When a vehicle is towed by its nose, the rope can lift the front frame. Two upright members, one on each side, pass that shear back to the hull; sixteen a year. Each takes 1.4 kN up or down at its rear end.

Take the hull's cap face as zero, forward positive, and heights from the axis.
- At 0, a 6 mm dowel stands 11 mm out of the cap, level with the axis and 140 mm to its side. It carries shear only.
- At 500 mm is the frame's plate, with M8 screws at heights of +50 and -50 mm. It holds the member upright and stiff.
- From 160 to 340 mm, foam blocks lie 30 mm above the axis.
- Ballast hangs on the member's side: four steel plates, 110 x 70 mm and 3 kg in all, on two M8 studs 70 mm apart, centred at 238 mm and 20 mm below the axis.

Sea water, flooded.

With a dowel at one end and screws at the other, this is a cantilever from the front plate. The moment grows from nothing at the cap to 1.4 kN x 0.5 m = 700 N m, so the outline grows with it: 24 mm high at the dowel, 124 mm at the plate. The upper edge stays at or below 28 mm under the foam and rises above that only ahead of it.

The thickness is 15 mm, because M8 threads run into the front edge and need about 3.5 mm of metal on each side. Bending then peaks at about 50 MPa, at the rear ballast stud, far below the yield of 6061-T6.

A flat plate does everything, so it is laser-cut, with 1 mm to spare at the front edge. That edge is then milled square, since a lean of 0.3 mm across its 15 mm would carry the rear end 10 mm off the dowel. Last, the plate is drilled and tapped in a jig. The rear edge stops 0.5 mm short of the cap, and a countersunk 6.1 mm hole slips over the dowel. Two tapped holes through the side take the ballast studs.

The part in OpenSCAD (millimetres):

```openscad
/* Nose web. x runs forward, with the cap's face at 1362 and the frame's plate, the former, at 1862; y is the height from the axis, z runs through the thickness. */

$fn = 96;

NOSE_JOINT = 1340;
M8 = 8;
M8_PITCH = 1.25;
DOWEL_D = 6;
CAP_T = 22;
TRIM_PITCH = 70;
NOSE_TRIM = [1600, -20];
FORMER_X = 1862;
NOSE_FACE = NOSE_JOINT + CAP_T;

// two webs take a lifting tow's shear from the former to dowels in the cap
NOSE_WEB_T = 15;
NOSE_WEB_ENDS = [12, 62];
NOSE_WEB_KNEE = [1705, 28];
NOSE_WEB_BOLTS = [-50, 50];
NOSE_WEB_GAP = 0.5;

back = NOSE_FACE + NOSE_WEB_GAP;
over = 1.5;

// Each hole's mouth lies at z = 0, with z pointing out of the metal.

function drill_tip(r) = r / tan(59);

module tapped_hole(d, pitch, depth) {
    r = d / 2;
    core = (d - pitch) / 2;
    drill_depth = depth + 3 * pitch;
    rotate_extrude()
        polygon([
            [0, over], [r, over], [r, -depth], [core, -depth],
            [core, -drill_depth], [0, -drill_depth - drill_tip(core)]
        ]);
}

module countersunk_hole(d, depth, countersink) {
    r = d / 2;
    rotate_extrude()
        polygon([
            [0, over], [countersink / 2 + over, over], [r, r - countersink / 2],
            [r, -depth], [0, -depth - drill_tip(r)]
        ]);
}

module through_hole(d, depth) {
    translate([0, 0, -depth - 1])
        cylinder(d = d, h = depth + 1 + over);
}

// x is the hull's, y the height
module nose_web_holes() {
    // former screws
    for (y = NOSE_WEB_BOLTS)
        translate([FORMER_X, y, 0])
            rotate([0, 90, 0])
                tapped_hole(M8, M8_PITCH, 21);

    // dowel
    translate([back, 0, 0])
        rotate([0, -90, 0])
            countersunk_hole(DOWEL_D + 0.1, 13, DOWEL_D + 2);

    // trim studs
    for (x = [-TRIM_PITCH / 2, TRIM_PITCH / 2])
        translate([NOSE_TRIM[0] + x, NOSE_TRIM[1], NOSE_WEB_T / 2])
            through_hole(M8, NOSE_WEB_T);
}

// It passes under the foam blocks.
module nose_web_outline() {
    tip = NOSE_WEB_ENDS[0];
    root = NOSE_WEB_ENDS[1];
    polygon([
        [back, -tip], [FORMER_X, -root], [FORMER_X, root],
        [FORMER_X - 30, root], NOSE_WEB_KNEE, [back, tip]
    ]);
}

module nose_web() {
    difference() {
        linear_extrude(height = NOSE_WEB_T, center = true)
            nose_web_outline();
        nose_web_holes();
    }
}

nose_web();
```
